- The part keeps a servo motor's front bearing from moving into the motor when the shaft is pushed inward with 0.7 kN.
- Bearing: outer ring from 41.5 to 50 mm radius. Its face stands 0.2 mm proud of the surrounding hub.
- Hub: flat face out to 67 mm radius, with four M5 threads at 60.5 mm radius, 90 degrees apart.
- The bearing's inner ring and a 58 mm shaft collar turn inside it.
- Behind the bearing face, 12 mm are free before the motor winding; screw heads must fit in this too.
- Dry, greased surroundings up to 120 °C. Yearly need: 2,000.

A flat ring does this job, so it is laser cut from 4 mm S235, tumbled and zinc plated. No turning is needed, because no edge is a fit.

The bore of 88 mm overlaps the outer ring by 6 mm in radius and stays 15 mm clear of the shaft collar. The outside is 134 mm, the same as the hub. Four 5.5 mm holes at 60.5 mm radius take the M5 screws.

The bearing stands 0.2 mm proud, so the plate meets the ring before the hub, and tightening the screws clamps it. An inward push of 0.7 kN adds only 175 N to each screw. With 4 mm of plate, 8 mm remain for the heads in front of the winding.

The part in build123d (millimetres):

```python
"""Bearing retainer."""

from math import cos, radians, sin
from build123d import *

CLEAR = {3: 3.4, 4: 4.5, 5: 5.5, 8: 9, 10: 11}
RETAINER_D, RETAINER_BORE, RETAINER_T, RETAINER_SCREW_R = 134, 88, 4, 60.5


def turned(point, angle):
    c, s = cos(radians(angle)), sin(radians(angle))
    return (point[0] * c - point[1] * s, point[0] * s + point[1] * c, *point[2:])


def ring_of(radius, count, start=0):
    return [turned((radius, 0), start + k * 360 / count) for k in range(count)]


RETAINER_SCREWS = ring_of(RETAINER_SCREW_R, 4, 45)

with BuildPart() as retainer:
    with BuildSketch():
        Circle(RETAINER_D / 2)
        Circle(RETAINER_BORE / 2, mode=Mode.SUBTRACT)
        with Locations(*RETAINER_SCREWS):
            Circle(CLEAR[5] / 2, mode=Mode.SUBTRACT)
    extrude(amount=RETAINER_T)

result = retainer.part
```
